Enamelled wire is wound tight into the slots of a stepper motor's steel stack, and this part keeps it off the steel. From the motor's axis, each slot runs between two 7 mm poles set 45° apart, from their necks at 28.7 mm to its back at 37 mm, with R2 corners, R16 in the middle of the back and a 5.6 mm mouth toward the bore through which a nozzle lays the wire. From each neck the back of the pole shoe slopes toward the bore, 33° from square to the pole. The stack is 118 mm long. At each end an insulator with 2.4 mm thick pads covers the poles and must be located sideways. The supply is a 75 V chopper and the copper reaches about 125 °C. Every motor has eight slots, which makes 40,000 liners a year.

Every tenth of a millimetre here is lost to copper, so the liner is film: 0.25 mm polyester, tough enough for tight winding and usable at 125 °C, though with little to spare. It is cut flat on a steel-rule die and folded hot over a form of the slot.

The section follows the slot's walls with 0.02 mm of play, round the back and along both pole shoes, and stays open at the 5.6 mm mouth for the nozzle. At 121.2 mm it stands 1.6 mm out of each end of the stack. That gives the creepage path from wire to steel, and the standing ends locate the insulators' pads. They stay 0.8 mm below the top of the pads, so the wire bends over the pads and not over a film edge.

The model, in build123d:

```python
"""Slot liner."""

import functools
from math import radians, tan
from build123d import *

STACK_LEN = 118  # built to height within 0.25 in the bonding press, with a few sheets more or fewer
POLES = 8
POLE_PITCH = 360 / POLES
POLE_W = 7
NECK_AT = 28.7  # axis to the foot of the pole shoe
SHOE_ANGLE = 33  # slope of the shoe's back
YOKE_AT = 37  # axis to the back of the winding slots
SLOT_R, BACK_R = 2, 16  # the corners of a winding slot, and the middle of its back
MOUTH_W = 5.6  # opening for the winding nozzle
LINER_T, LINER_PLAY = 0.25, 0.02
LINER_OUT = 1.6  # creepage at each end of the stack; the liners' ends locate the insulators
LINER_LEN = STACK_LEN + 2 * LINER_OUT


def slope(length, angle):
    return length * tan(radians(angle))


def slot_corners(inset=0):
    """Corners of a winding slot that lies along +x, with its walls moved in by inset."""
    half = POLE_PITCH / 2
    side = POLE_W / 2 + inset
    back = YOKE_AT - inset
    neck = NECK_AT + inset * tan(radians(45 - SHOE_ANGLE / 2))
    tip = (neck + slope(side, SHOE_ANGLE)) / (1 + slope(1, half) * slope(1, SHOE_ANGLE))
    on_pole = [(tip, slope(tip, half)), (neck, side), (back, side), (back, slope(back, half))]
    lower = [Vector(p).rotate(Axis.Z, -half) for p in on_pole]
    return [(p.X, p.Y) for p in lower] + [(p.X, -p.Y) for p in lower[2:0:-1]]


@functools.cache
def slot_outline(inset=0):
    """A winding slot with its mouth, which opens to the bore."""
    with BuildSketch() as outline:
        Polygon(*slot_corners(inset), align=None)
        fillet(outline.vertices().sort_by(Axis.X)[1:-1], SLOT_R - inset)
        fillet(outline.vertices().sort_by(Axis.X)[-1], BACK_R - inset)
        with Locations((NECK_AT, 0)):
            Rectangle(2 * MOUTH_W, MOUTH_W, align=(Align.MAX, Align.CENTER))
    return outline.sketch


with BuildPart() as liner:
    with BuildSketch():
        add(slot_outline(LINER_PLAY))
        add(slot_outline(LINER_PLAY + LINER_T), mode=Mode.SUBTRACT)
    extrude(amount=LINER_LEN)

result = liner.part
```
